Coolant leaves twelve tubes of a heater core, turns in this tank and goes back through twelve more, at 10 litres a minute. The tank stands in a tray-shaped header. From the header's fin-side face, the tray's floor is at 1.2 mm, the tube ends at 3.7 mm and the rim's top at 6 mm; the case leaves room up to 17 mm. Inside, the tray is 32.6 x 158.6 mm with 5.3 mm corners and a 1.2 mm radius round the floor. The tray is aluminium and the joint is furnace-brazed; nothing but the tray's rim can hold the tank until then. It must take 2 bar at test. We will build 30,000 a year.

A one-piece drawn shell has no seam except the one at the header. It is 3003 brazing sheet, restruck to 32.5 x 158.5 mm for a 0.05 mm gap, with its foot coined to 1.2 mm so that it enters the tray and sits on the floor.

The crown is at 12 mm, which leaves 6.8 mm above the tube ends. That is nearly 200 mm2 for the turning flow, or 0.84 m/s.

Pressure sets the gauge. As a clamped strip the crown sees 0.2 x 29.5² / (2 x 1.5²) = 39 MPa in 1.5 mm sheet, just under the 41 MPa at which soft 3003 yields. The 4 mm shoulders help, and also suit drawing, as do the ends sloped at 20 degrees. Four dents 0.5 mm deep let the rim be staked in. At the middle, tighter 3 mm shoulders stand out by 0.4 mm as a shallow rib; the crown stays flat there and is no stiffer for it.

CAD program (CadQuery, mm):

```python
"""Return tank."""

from math import radians, tan
import cadquery as cq

TUBES, TUBE_PITCH, TUBE_H = 24, 6.5, 1.5
FIN_H = TUBE_PITCH - TUBE_H
STACK_H = TUBES * TUBE_PITCH + FIN_H
HEADER_T, HEADER_W = 1.2, 35
RETURN_T = 1.5
GAP = 0.05  # a side, for the filler
HEADER_H, HEADER_CORNER, HEADER_R = 6, 6.5, 2.4
TANK_TOP, SHOULDER_R, END_SLOPE = 12, 4, 20
RIB_W, RIB_R, RIB_DEPTH, RIB_FLANK = 6.5, 3, 0.8, 45
STAKE_AT, STAKE_Z, STAKE_W, STAKE_DEPTH, STAKE_FLANK = 60, 5, 3, 0.5, 45
TANK_INSET = HEADER_T + GAP
TANK_W, TANK_L = HEADER_W - 2 * TANK_INSET, STACK_H - 2 * TANK_INSET
TANK_CORNER, FOOT_R = HEADER_CORNER - TANK_INSET, HEADER_R - HEADER_T


def dents(width):
    """The four staking dents, in two walls that are this far apart."""
    depth = STAKE_DEPTH + GAP
    flare = depth * tan(radians(STAKE_FLANK))
    dent = (
        cq.Workplane("YZ", origin=(width / 2 - STAKE_DEPTH, STAKE_AT, STAKE_Z + TANK_TOP / 2))
        .rect(STAKE_W, TANK_TOP)
        .workplane(offset=depth)
        .rect(STAKE_W + 2 * flare, TANK_TOP + 2 * flare)
        .loft(ruled=True)
    )
    pair = dent.union(dent.mirror("XZ"))
    return pair.union(pair.mirror("YZ"))


def rib_form(inset):
    """The middle of a tank, where tighter shoulders stand out as a rib; the crown stays flat."""
    return (
        cq.Workplane("XY", origin=(0, 0, (HEADER_R + TANK_TOP) / 2))
        .box(
            TANK_W - 2 * inset,
            RIB_W - 2 * inset * tan(radians(RIB_FLANK / 2)),
            TANK_TOP - HEADER_R - 2 * inset,
        )
        .edges("|Y")
        .fillet(RIB_R - inset)
        .faces("|Y")
        .edges()
        .chamfer(RIB_DEPTH, RIB_DEPTH / tan(radians(RIB_FLANK)))
    )


def tank_form(inset, foot=HEADER_T):
    """The tank as a solid, inset from its outer skin: straight skirt, sloped ends, round shoulders."""
    knee, top = HEADER_H - inset * tan(radians(END_SLOPE / 2)), TANK_TOP - inset

    def outline(shorter):
        return (
            cq.Sketch()
            .rect(TANK_W - 2 * inset, TANK_L - 2 * (inset + shorter))
            .vertices()
            .fillet(TANK_CORNER - inset)
            .reset()
        )

    upper = (
        cq.Workplane("XY")
        .placeSketch(
            outline(0).moved(cq.Location(cq.Vector(0, 0, knee))),
            outline((top - knee) * tan(radians(END_SLOPE))).moved(cq.Location(cq.Vector(0, 0, top))),
        )
        .loft(ruled=True)
    )
    skirt = cq.Workplane("XY", origin=(0, 0, foot)).placeSketch(outline(0)).extrude(knee - foot)
    return (
        upper.union(skirt)
        .faces(">Z")
        .edges()
        .fillet(SHOULDER_R - inset)
        .union(rib_form(inset))
        .cut(dents(TANK_W - 2 * inset))
    )


wall = RETURN_T

# The coined foot leads the skirt into the rim, and stands on the header's floor
shell = tank_form(0).faces("<Z").edges().fillet(FOOT_R)

result = shell.cut(tank_form(wall))
```
